Please design the cross rail at the head end of a coffin lid; 150 are needed a year. Measure from the rail's end edge and the lid's centre line. An 8 mm end rim is glued and nailed to that edge.

The lid is 22 mm thick. At 76 mm from the end, an 89 mm centre strip and two slanted boards meet the rail. The boards' inner edges are 124 mm out. Panels 8 mm thick fill the gaps between and enter the rail by 11 mm. Side rims close its ends, 192 mm out at the end edge and widening at 13°.

A 9.5 mm locking pin passes down through the rail into the end wall, on the centre line and 14 mm from the end. Its head covers 12 mm toward the lid's end and more the other way. Over the seasons, lid and wall can shift about 1 mm lengthwise against each other here.

A person sitting on the lid brings 500 N to the rail's middle, over a span of 356 mm.

The pin needs a slot, because a close round hole would go out of line when the wood shrinks. I rout it 12 mm long and 10 mm wide, with its length along the coffin. That gives the pin 1.25 mm of freedom each way, stays under the pin's head and leaves 8 mm of wood to the end edge.

The slot is also the weakest section. Leaving out the end wall's support, the load bends the rail by 500 × 356 / 4 = 44.5 Nm, and the 64 mm of pine left beside the slot sees about 9 MPa at 22 mm thick. That is acceptable.

The panels sit in two stopped grooves, 14 mm deep, which end clear of the dowel holes. Two dowels hold the centre strip, 16 mm to each side of the middle, and two hold each slanted board, 152 and 182 mm out. The ends are sawn to 13° and glued to the rims.

The model, in CadQuery:

```python
"""Head lid rail."""

from math import radians, tan
import cadquery as cq

LENGTH, ANGLE, NARROW = 610, 13, 124
WIDTH = 660  # over the coffin's walls at the shoulder, its widest place
WALL = 28
PANEL_PLAY = 0.4
GROOVE = 14
DOWEL_D = 10
BORE = 21
MID_DOWELS = (-16, 16)  # from the middle of the centre strip
LID_DOWELS = (28, 58)  # from the inner edge of a slanted lid board
LID_T, LID_PANEL_T, LID_END_W, STRIP_W, OVERHANG = 22, 8, 76, 89, 3
PIN_HOLE = 10
PIN_SLOT = 12  # in the lid, lengthwise, under the pin's head: the pins still go in when the walls' stiles have shrunk
PIN_Y = LID_END_W - WALL / 2  # from the grooved edge of a lid rail
SIDES = (1, -1)


def slope(angle):
    return tan(radians(angle))


def outer(run):
    """From the centre line to the outside of the wall, at a distance from the shoulder."""
    return WIDTH / 2 - run * slope(ANGLE)


def row(count, pitch):
    return [(i - (count - 1) / 2) * pitch for i in range(count)]


def lid_slots(corner):
    """Middles and length of the two panel grooves in a lid rail."""
    return [(x, 0) for x in row(2, corner + STRIP_W / 2)], corner - STRIP_W / 2 + 2 * GROOVE


def lid_rail(edge, back, corner):
    """Grooved edge at y = 0. edge, back: distances from the shoulder; corner: where the openings end."""
    near, far, width = outer(edge) + OVERHANG, outer(back) + OVERHANG, abs(back - edge)
    centres, length = lid_slots(corner)
    thickness = LID_PANEL_T + PANEL_PLAY
    dowels = [(x, 0) for x in MID_DOWELS] + [(s * (corner + x), 0) for s in SIDES for x in LID_DOWELS]
    return (
        cq.Workplane("XY")
        .polyline([(-near, 0), (near, 0), (far, width), (-far, width)])
        .close()
        .extrude(LID_T / 2, both=True)
        .copyWorkplane(cq.Workplane("XZ"))
        .pushPoints(centres)
        .slot2D(length + thickness, thickness)
        .cutBlind(-GROOVE)
        .pushPoints(dowels)
        .hole(DOWEL_D, BORE)
    )


pin_slot = (
    cq.Workplane("XY")
    .center(0, PIN_Y)
    .slot2D(PIN_SLOT, PIN_HOLE, 90)
    .extrude(LID_T / 2, both=True)
)

result = lid_rail(LENGTH - LID_END_W, LENGTH, NARROW).cut(pin_slot)
```
